This part joins a robot actuator's motor to its gearhead; 1,500 a year. Heights in mm run forwards from the motor housing's face (bore 70, six 3.4 holes on a 75 circle from 30°). The nose sits at 6.5 (bore 59, nine such holes from 20°). The stator, bore 40, keyed at 180° (radius 1.4, centred 20.6 out), fills −7.8 to 2; its coils reach 4.3. A 67 mm rotor runs round it with a 0.4 air gap, on bearings 6x12x4 from −10.8 and 6x10x3, flanged 11.2x0.6, ending at −1.5. A 33 mm ring gear with a 42 mm flange (six 2.4 holes on a 37.2 circle from 30°) on the 6.5 level reaches −0.3. A 26 mm carrier turns on a 28x20 washer at −4.9. Leads leave at 0° between radii 31 and 38. It passes 3.2 N m, 9.6 at peak, and the coils' heat.

The 0.4 mm air gap decides most of this part. Stator seat and both bearing seats must run true to each other, so one piece carries all three and they are turned in one chucking. Aluminium 6061 takes the coils' heat out to the band.

The bearings share a bore stepped from 12 to 10 mm. The step stands 0.5 mm in front of the rear bearing, which leaves room for a preload washer. The stator is bonded and keyed on a 39.95 mm hub against a shoulder at 2 mm. Inside, the hub is bored 33 mm for the ring gear, with six M2 threads, and 28.2 mm for the carrier's washer.

A web only 1.5 mm thick joins hub and band; it clears the coils by 0.7 mm. The band is 6.5 mm thick and threaded right through for both rows of M3 screws.  Spigots of 2 mm in front and 1.5 mm behind centre the neighbours.

The model, in CadQuery:

```python
"""Stator frame."""

import math
import cadquery as cq

PITCH = {2: 0.4, 2.5: 0.45, 3: 0.5, 4: 0.7}
DRILL_POINT = 140
EDGE = 0.2
LEAD_IN = 0.3
PILOT_PLAY = 0.03
BOND_PLAY = 0.05
SLIP = 0.01
LUG_D, BODY_D = 80, 73
FLUTES = [(36.3, 54), (66, 85), (110.3, 129.7), (154.5, 174)]  # degrees from +x, mirrored about it
FLUTE_R, LUG_EDGE_R = 3.2, 1
BAND_SCREW_R = 37.5
FRONT_SCREW_ANGLES = range(20, 360, 40)
REAR_SCREW_ANGLES = range(30, 360, 60)
CHANNEL_R, CHANNEL_W, CHANNEL_ANGLE = 34.7, 7.2, 9  # way of the motor leads in the wide rib
COVER_H = 8.5
HOUSING_H = 19
HOUSING_BORE = 70
HOUSING_FLOOR = 5.8
ROTOR_GAP = 0.5
FRAME_H = 6.5
FRAME_WEB, FRAME_BORE, REAR_SPIGOT_H, FRONT_SPIGOT_H, FRONT_SPIGOT_BORE = 1.5, 68, 1.5, 2, 56
HUB_D, HUB_END, HUB_SHOULDER_D, STACK_SEAT = 40, -8.1, 42.4, 2
HUB_BORE, HUB_FLOOR = 28.2, -4.9
FIRST_RING_TAP = (2, 4.5, 5.1)  # d, depth, drilled
REAR_TUBE_D, TUBE_END, FRONT_TUBE_D, TUBE_TOP = 16, -10.6, 12, -2.1  # the tube holds both rotor bearings in one stepped bore
WAVE_GAP = 0.5
KEY_AT = 20.6
KEYWAY_R = 1.5
NOSE_BORE = 59
FIRST_RING_D = 33
FIRST_RING_H = 8
FIRST_FLANGE_H = 1.2
FIRST_RING_SCREW_R = 18.6
FIRST_RING_SCREW_ANGLES = range(30, 360, 60)
FRONT_BEARING_D = 10  # MF106
REAR_BEARING_D, REAR_BEARING_H = 12, 4  # MR126
ROTOR_DISC_H = 1.5
ROTOR_COLLAR_H = 0.4
ROTOR_COLLAR_TOP = ROTOR_DISC_H + ROTOR_COLLAR_H
HOUSING_Z = COVER_H
FRAME_Z = HOUSING_Z + HOUSING_H
ROTOR_Z = HOUSING_Z + HOUSING_FLOOR + ROTOR_GAP
REAR_BEARING_Z = ROTOR_Z + ROTOR_COLLAR_TOP
WAVE_SEAT = REAR_BEARING_Z + REAR_BEARING_H + WAVE_GAP - FRAME_Z


def polar(radius, angle):
    return radius * math.cos(math.radians(angle)), radius * math.sin(math.radians(angle))


def pattern(radius, angles, *z):
    return [(*polar(radius, angle), *z) for angle in angles]


REAR_SPIGOT_R, FRONT_SPIGOT_R = (HOUSING_BORE - PILOT_PLAY) / 2, (NOSE_BORE - SLIP) / 2
HUB_R = (HUB_D - BOND_PLAY) / 2
FIRST_RING_RELIEF = FRAME_H + FIRST_FLANGE_H - FIRST_RING_H - 0.3
FRAME_PROFILE = (
    [(REAR_TUBE_D / 2, TUBE_END, EDGE), (REAR_TUBE_D / 2, HUB_END), (HUB_R, HUB_END, LEAD_IN), (HUB_R, -REAR_SPIGOT_H),
     (REAR_SPIGOT_R, -REAR_SPIGOT_H, LEAD_IN), (REAR_SPIGOT_R, 0), (LUG_D / 2, 0),
     (LUG_D / 2, FRAME_H), (FRONT_SPIGOT_R, FRAME_H), (FRONT_SPIGOT_R, FRAME_H + FRONT_SPIGOT_H, LEAD_IN)],
    [(REAR_BEARING_D / 2, TUBE_END, LEAD_IN), (REAR_BEARING_D / 2, WAVE_SEAT), (FRONT_BEARING_D / 2, WAVE_SEAT), (FRONT_BEARING_D / 2, TUBE_TOP, LEAD_IN),
     (HUB_BORE / 2, TUBE_TOP), (HUB_BORE / 2, FIRST_RING_RELIEF), (FIRST_RING_D / 2, FIRST_RING_RELIEF), (FIRST_RING_D / 2, FRAME_H, LEAD_IN),
     (FRONT_SPIGOT_BORE / 2, FRAME_H), (FRONT_SPIGOT_BORE / 2, FRAME_H + FRONT_SPIGOT_H)])


def corners(profile):
    """The closed half section of a profile, with its chamfers drawn out."""
    loop, points = profile[0] + profile[1][::-1], []
    for before, (r, z, *size), after in zip(loop[-1:] + loop, loop, loop[1:] + loop):
        for towards in (before, after) if size else ():
            share = size[0] / math.dist((r, z), towards[:2])
            points.append((r + (towards[0] - r) * share, z + (towards[1] - z) * share))
        if not size:
            points.append((r, z))
    return points


def turned(profile):
    return cq.Workplane("XZ").polyline(corners(profile)).close().revolve(360, (0, 0, 0), (0, 1, 0))


def point_h(d):
    return d / 2 / math.tan(math.radians(DRILL_POINT / 2))


def tapped_hole(d, depth, drilled):
    """A blind thread and the drilled hole under it, from z = 0 downward."""
    r, core = d / 2, d - PITCH[d]
    return turned(([(core / 2, -drilled), (core / 2, -depth), (r, -depth), (r, -EDGE), (r + EDGE, 0)],
                   [(0, -drilled - point_h(core)), (0, 0)]))


def arc_slot(z, path_r, start, end, width, height):
    """A round-ended slot along an arc about the z axis, extruded from z."""
    inner, outer, middle = path_r - width / 2, path_r + width / 2, (start + end) / 2
    (start_x, start_y), (end_x, end_y) = pattern(path_r, (start, end))
    start_dx, start_dy = polar(width / 2, start - 90)
    end_dx, end_dy = polar(width / 2, end + 90)
    return (
        cq.Workplane("XY", origin=(0, 0, z))
        .moveTo(*polar(inner, start))
        .threePointArc(polar(inner, middle), polar(inner, end))
        .threePointArc((end_x + end_dx, end_y + end_dy), polar(outer, end))
        .threePointArc(polar(outer, middle), polar(outer, start))
        .threePointArc((start_x + start_dx, start_y + start_dy), polar(inner, start))
        .close()
        .extrude(height)
    )


def band():
    flute_path_r = BODY_D / 2 + FLUTE_R
    inset = math.degrees(FLUTE_R / flute_path_r)
    body = cq.Workplane("XY", origin=(0, 0, -HOUSING_H)).circle(LUG_D / 2).extrude(2 * HOUSING_H)
    for start, end in FLUTES + [(-end, -start) for start, end in FLUTES]:
        body = body.cut(arc_slot(-HOUSING_H, flute_path_r, start + inset, end - inset, 2 * FLUTE_R, 2 * HOUSING_H))
    return (
        body.edges("|Z")
        .filter(lambda e: abs(math.hypot(e.Center().x, e.Center().y) - LUG_D / 2) < 1e-4 and abs(e.Center().y) > 1)
        .fillet(LUG_EDGE_R)
    )


def annulus(z, d, bore, height):
    return cq.Workplane("XY", origin=(0, 0, z)).circle(d / 2).circle(bore / 2).extrude(height)


web = FRAME_H - FRAME_WEB
keyway = cq.Workplane("XY", origin=(-KEY_AT, 0, STACK_SEAT)).circle(KEYWAY_R).extrude(-HOUSING_H)
band_screw_holes = (
    cq.Workplane("XY", origin=(0, 0, -HOUSING_H))
    .pushPoints(pattern(BAND_SCREW_R, [*FRONT_SCREW_ANGLES, *REAR_SCREW_ANGLES]))
    .circle(3 / 2)
    .extrude(2 * HOUSING_H)
)
first_ring_tap = tapped_hole(*FIRST_RING_TAP).val()
first_ring_holes = (
    cq.Workplane("XY")
    .pushPoints(pattern(FIRST_RING_SCREW_R, FIRST_RING_SCREW_ANGLES, FRAME_H))
    .eachpoint(lambda loc: first_ring_tap.moved(loc))
)

result = (
    turned(FRAME_PROFILE)
    .intersect(band())
    .cut(annulus(HUB_FLOOR, HUB_BORE, FRONT_TUBE_D, TUBE_TOP - HUB_FLOOR))
    .cut(annulus(web, FRAME_BORE, HUB_SHOULDER_D, -HOUSING_H))
    .cut(annulus(STACK_SEAT, FRAME_BORE, 2 * HUB_R, -HOUSING_H))
    .cut(arc_slot(web, CHANNEL_R, -CHANNEL_ANGLE, CHANNEL_ANGLE, CHANNEL_W, -HOUSING_H))
    .cut(keyway)
    .cut(band_screw_holes)
    .cut(first_ring_holes)
)
```
